Coupling between the gearbox and the brush roller of a robot vacuum. The owner takes the roller out by hand to cut off hair, so the coupling must let go and find its place again without a tool.

- Shaft: 6 mm with one flat, 5 mm across it. The flat is 6.4 mm long, from a shoulder to the shaft's end, which has an M2.5 thread.
- Roller: hexagonal socket, 12.3 mm across flats at its mouth, 9 mm deep with 0.6 degrees of taper; the mouth lies 1.4 mm beyond the shoulder.
- The roller leaves by tilting 12 degrees, then sliding away along its axis.
- 0.05 N m at 1,300 rpm, 0.25 N m when jammed.
- Hair, grit, no grease.
- 60,000 a year.

The socket sets the form: a hexagon of 12 mm across flats, which leaves about 0.15 mm a side. Acetal slides dry and wears little against the roller, and it moulds accurately at this size.

The first 2.4 mm from the shoulder are straight; 1 mm of them lies in the socket and drives. Beyond that the flats taper by 14 degrees, more than the 12 degrees the roller tilts, so they stay clear of the socket as it swings and centre it on the way back. At the tip the hexagon is 9.2 mm across. In all, 6.6 mm stand in the socket.

The tilt keeps the straight flats this short: at 12 degrees their 1 mm in the socket needs 0.21 mm of play across the flats, and there is 0.3 mm. With 4 mm straight, 2.6 mm would lie in the socket and need 0.55 mm, and the roller would jam at about 6 degrees.

A jam of 250 N mm, spread over six flats at a lever of about 3 mm, is 14 N on each. Even on a strip only 0.5 mm wide along the 1 mm that drives, that is 28 MPa, under half of what acetal yields at.

The bore is 0.05 mm under the shaft's size, a light press, with a matching flat for the torque. A 1.6 mm web closes its end; an M2.5 screw through a 2.8 mm hole keeps the dog from being pulled off with the roller.

The part in CadQuery (millimetres):

```python
"""Roller dog. Tapered, so that the roller tilts out of the deck without a tool."""

from math import radians, sqrt, tan
import cadquery as cq

SHAFT_D = 6
SHAFT_FLAT = 5
HUB_WEB = 1.6
ROLLER_SHAFT_W = (-14, -7.6, 2.8, 7.2)


def d_bore(floor, mouth, grip=0.05, land=5):
    """A light press on the 6 mm shaft with its flat.

    A straight land that grips, and a drafted lead from there to the mouth.
    """
    r = (SHAFT_D - grip) / 2
    flat = SHAFT_FLAT - SHAFT_D / 2 - 0.4 * grip
    lead = floor + land
    spread = (mouth - lead) * tan(radians(0.55))
    bore = (
        cq.Workplane("XZ")
        .polyline([(0, floor), (r, floor), (r, lead), (r + spread, mouth), (0, mouth)])
        .close()
        .revolve(360, (0, 0, 0), (0, 1, 0))
    )
    shaft_side = (
        cq.Workplane("XZ")
        .polyline([(-4, floor), (flat, floor), (flat, lead), (flat + spread, mouth), (-4, mouth)])
        .close()
        .extrude(4, both=True)
    )
    return bore.intersect(shaft_side)


HEXAGON_D = 2 * 12 / sqrt(3)  # over corners, 12 over flats

floor = ROLLER_SHAFT_W[0] - ROLLER_SHAFT_W[1]

# longer straight flats would jam the roller as it tilts
dog = cq.Workplane("XY").polygon(6, HEXAGON_D).extrude(-2.4)
dog = dog.union(
    cq.Workplane("XY", origin=(0, 0, -2.4))
    .polygon(6, HEXAGON_D)
    .extrude(floor - HUB_WEB + 2.4, taper=14)
)
dog = dog.cut(d_bore(floor, 0))
dog = dog.cut(cq.Workplane("XY", origin=(0, 0, floor - HUB_WEB)).circle(2.8 / 2).extrude(HUB_WEB))

result = dog
```
